We need a foot that lifts a slotted beam 30 mm above a slotted deck; two of them carry each beam.

The beam is 90 mm wide. In its underside, 22 mm to each side of its centre line, run slots for M6 T-nuts. The deck's slot runs across the beam, straight under the foot, and takes M6 T-nuts anywhere along it. Beam and feet are joined on the bench first. Then the whole unit is set on the deck and must be screwed down from above, with the beam in place.

The foot stands flat on the deck, with 68 mm free to each side of the beam's centre line. At worst the beam is pushed lengthwise with 121 N, 78 mm above the deck; the feet are 180 mm apart. 120 a year.

The order of assembly shapes this part: two screws must go up into the beam and two down into the deck, and the second pair has to stay in reach. So the foot is 130 mm long, 40 mm more than the beam is wide. The deck screws sit 55 mm from the middle, where their 11 mm counterbores clear the beam's side by 4.5 mm.

The beam's screws, 22 mm from the middle, enter from below. Their heads lie in counterbores 8 mm deep, so the foot stands flat. The deck screws have the same depth from above. All four therefore grip 22 mm, and one screw, M6 x 30, serves throughout.

It is a plain 30 x 30 mm block of 6061, milled from both sides and anodised. The push of 121 N makes 9.4 N m, or 52 N up and down at feet 180 mm apart, so strength is no concern.

CAD program (OpenSCAD, mm):

```openscad
/* Beam foot. */

$fn = 96;

CLEARANCE = 6.6;    // M6
COUNTERBORE = 11;   // M6
PROFILE = 40;
TOP_RAIL_Z = 852;
DECK_T = 22;
DECK_UNDER = TOP_RAIL_Z + PROFILE / 2;
DECK_TOP = DECK_UNDER + DECK_T;
TRACK_Z = 954;
BEAM_H = 30;
BEAM_SLOT_X = 22;
BEAM_FOOT = [130, 30, TRACK_Z - BEAM_H - DECK_TOP];
BEAM_FOOT_SCREW_X = 55;
BEAM_FOOT_CORNER_R = 2;
BEAM_FOOT_GRIP = 22;

eps = 0.01;

// A counterbored through hole, going up from its head side at z = 0.
module clear_hole(depth, sunk) {
    translate([0, 0, -eps])
        cylinder(d = CLEARANCE, h = depth + 2 * eps);
    translate([0, 0, -eps])
        cylinder(d = COUNTERBORE, h = sunk + eps);
}

module beam_foot_outline() {
    offset(r = BEAM_FOOT_CORNER_R)
        offset(delta = -BEAM_FOOT_CORNER_R)
            square([BEAM_FOOT[0], BEAM_FOOT[1]], center = true);
}

module beam_foot_holes() {
    t = BEAM_FOOT[2];
    for (side = [-1, 1]) {
        translate([side * BEAM_FOOT_SCREW_X, 0, t])
            mirror([0, 0, 1])
                clear_hole(t, t - BEAM_FOOT_GRIP);
        translate([side * BEAM_SLOT_X, 0, 0])
            clear_hole(t, t - BEAM_FOOT_GRIP);
    }
}

difference() {
    linear_extrude(height = BEAM_FOOT[2])
        beam_foot_outline();
    beam_foot_holes();
}
```
